This wall of a robot's electrical box carries its sockets and lets out the warm air that a 120 mm fan blows in opposite. Measure back from the front edge and up from the bottom; the wall is 319 mm long and 722 mm high. In front a frame wall holds it by M5 screws 15 mm in from its outer face, at heights 49, 359 and 669. A roof is screwed on with M5, 79 and 289 mm back and 14 mm in. Floor and header are joined to it inside. The rear door's edge lies 33 mm in from the outer face. Round fittings sit at (back, up): 16 mm at (112, 66), (112, 119) and (224, 119); 20 mm at (224, 66); 12 mm at (168, 92); 22 mm at (160, 431). Oil may drip from above. 300 a year.

Neighbours meet this wall on all four edges, so it is a pan: 1.5 mm DC01 with a flange folded in on each side. The front flange is 29 mm and carries three clinch nuts. The rear one is 30 mm and stops 3 mm short of the door's edge. Top and bottom lips are 24 mm, for the roof's two nuts and for spot welds to the floor.

Air leaves through eight louvres, each 180 mm long. They open downward, so drips run off over them. Together they give about 48 cm².

Louvres have to be formed, which a laser can't do. The blank is therefore laser cut with its holes and notches, and a punch press then forms the louvres before folding. Holes for the fittings are 0.5 mm over size. The wall is coated after the box is welded, so that the welds are covered too.

CAD program (build123d, mm):

```python
"""Vent side."""

from build123d import *

FRONT = (1, 0, 0)
BACK = (-1, 0, 0)
LEFT = (0, 1, 0)
UP = (0, 0, 1)
DOWN = (0, 0, -1)
CUT = Mode.SUBTRACT


def pairs(us, vs):
    return [(u, v) for u in us for v in vs]


def both(half):
    return -half, half


def row(middle, pitch, count):
    return [middle + (k - (count - 1) / 2) * pitch for k in range(count)]


def shifted(pattern, du, dv):
    return [(u + du, v + dv) for u, v in pattern]


CLINCH = {4: (5.4, 7.9), 5: (6.4, 8.7)}  # hole, body
SHEET = 1.5
BEND_R = 2
FOLD = SHEET + BEND_R
PLATE_T = 15
WALL_X = -166
WALL_BACK = WALL_X - PLATE_T
CAB_REAR = -500
CAB_W = 380
CAB_Z = 151
CAB_TOP = 875
TOP_T = 2
CAB_H = CAB_TOP - TOP_T - CAB_Z
CAB_Y = CAB_W / 2
BOX_L = WALL_BACK - CAB_REAR
BOX_FLANGE, BOX_JAMB, BOX_LIP = 29, 30, 24
BOX_SCREWS = pairs(both(CAB_Y - 15), row(510, 310, 3))
BOX_NUTS = pairs((-470, -260), both(CAB_Y - 14))
LOUVRE_X, LOUVRE_Z, LOUVRE = -341, row(720, 25, 8), (180, 12, 5)
ISOLATOR = (-341, 582)
SOCKETS, MAINS_INLET, FENCE_SOCKET = [(-293, 217), (-293, 270), (-405, 270)], (-405, 217), (-349, 243)
SOCKET_D, INLET_D, FENCE_D, BUTTON_D = 16, 20, 12, 22


def spots(out, level, pattern):
    """Places on a face that looks toward out; level is its coordinate, pattern gives the other two."""
    k = [abs(v) for v in out].index(1)
    return [Plane((*p[:k], level, *p[k:]), x_dir=FRONT if k else LEFT, z_dir=out).location for p in pattern]


def block(x, y, z, mode=Mode.ADD):
    with Locations((sum(x) / 2, sum(y) / 2, sum(z) / 2)):
        Box(abs(x[1] - x[0]), abs(y[1] - y[0]), abs(z[1] - z[0]), mode=mode)


def drilled(places, d, depth):
    with Locations(*places):
        Cylinder(d / 2, depth, align=(Align.CENTER, Align.CENTER, Align.MAX), mode=CUT)


def outline(points, radius=0):
    with BuildSketch() as sketch:
        with BuildLine():
            Polyline(*points, close=True)
        make_face()
        if radius:
            fillet(sketch.vertices(), radius)
    return sketch.sketch


def flange(corner, out, up, length, leg, wing=0.0, t=SHEET, r=BEND_R):
    """A right-angle bend and its leg. corner: the middle of its outside edge; out: the way from the web to that edge; wing: how far the leg reaches past each end of the bend."""
    plane = Plane(corner, x_dir=out, z_dir=Vector(out).cross(Vector(up)))
    with BuildSketch() as bend:
        with Locations((-r - t, r + t)):
            Circle(r + t)
            Circle(r, mode=CUT)
            Rectangle(r + t, r + t, align=(Align.MIN, Align.MAX), mode=Mode.INTERSECT)
    extrude(plane * bend.sketch, amount=length / 2, both=True)
    extrude(plane * outline([(-t, r + t), (0, r + t), (0, leg), (-t, leg)]), amount=length / 2, both=True)
    if wing:
        extrude(plane * outline([(-t, r + t + 1), (0, r + t + 1), (0, leg), (-t, leg)]), amount=length / 2 + wing, both=True)


def box_side(side):
    """A side of the electrical box: a pan whose outer face is y = 0, with its origin at the front bottom corner."""
    inward, s = tuple(-v for v in side), side[1]
    block((FOLD - BOX_L, -FOLD), (0, -s * SHEET), (FOLD, CAB_H - FOLD))
    flange((0, 0, CAB_H / 2), FRONT, inward, CAB_H - 2 * FOLD, BOX_FLANGE)
    flange((-BOX_L, 0, CAB_H / 2), BACK, inward, CAB_H - 2 * FOLD, BOX_JAMB)
    flange((-BOX_L / 2, 0, CAB_H), UP, inward, BOX_L - 2 * FOLD, BOX_LIP)
    flange((-BOX_L / 2, 0, 0), DOWN, inward, BOX_L - 2 * FOLD, BOX_LIP)
    drilled(spots(FRONT, 0, [(y - s * CAB_Y, z - CAB_Z) for y, z in BOX_SCREWS if y * s > 0]), CLINCH[5][0], SHEET)
    drilled(spots(UP, CAB_H, [(x - WALL_BACK, y - s * CAB_Y) for x, y in BOX_NUTS if y * s > 0]), CLINCH[5][0], SHEET)


def louvre_hood():
    """The room under a louvre's outer face, which opens downward."""
    length, width, height = LOUVRE
    with BuildPart() as hood:
        extrude(Plane.YZ * outline([(-SHEET, -width / 2), (height, -width / 2), (0, width / 2), (-SHEET, width / 2)]), amount=length / 2, both=True)
        extrude(outline([(-length / 2, -SHEET), (length / 2, -SHEET), (length / 2, 0), (length / 2 - height, height), (height - length / 2, height), (-length / 2, 0)]),
                amount=width, both=True, mode=Mode.INTERSECT)
    return hood.part


hood = louvre_hood()
with BuildPart() as side:
    box_side(LEFT)
    for pattern, d in ((SOCKETS, SOCKET_D), ([MAINS_INLET], INLET_D), ([FENCE_SOCKET], FENCE_D), ([ISOLATOR], BUTTON_D)):
        drilled(spots(LEFT, 0, shifted(pattern, -WALL_BACK, -CAB_Z)), d + 0.5, SHEET)
    for y, mode in ((0, Mode.ADD), (-SHEET, CUT)):
        with Locations(*[(LOUVRE_X - WALL_BACK, y, z - CAB_Z) for z in LOUVRE_Z]):
            add(hood, mode=mode)

result = side.part
```
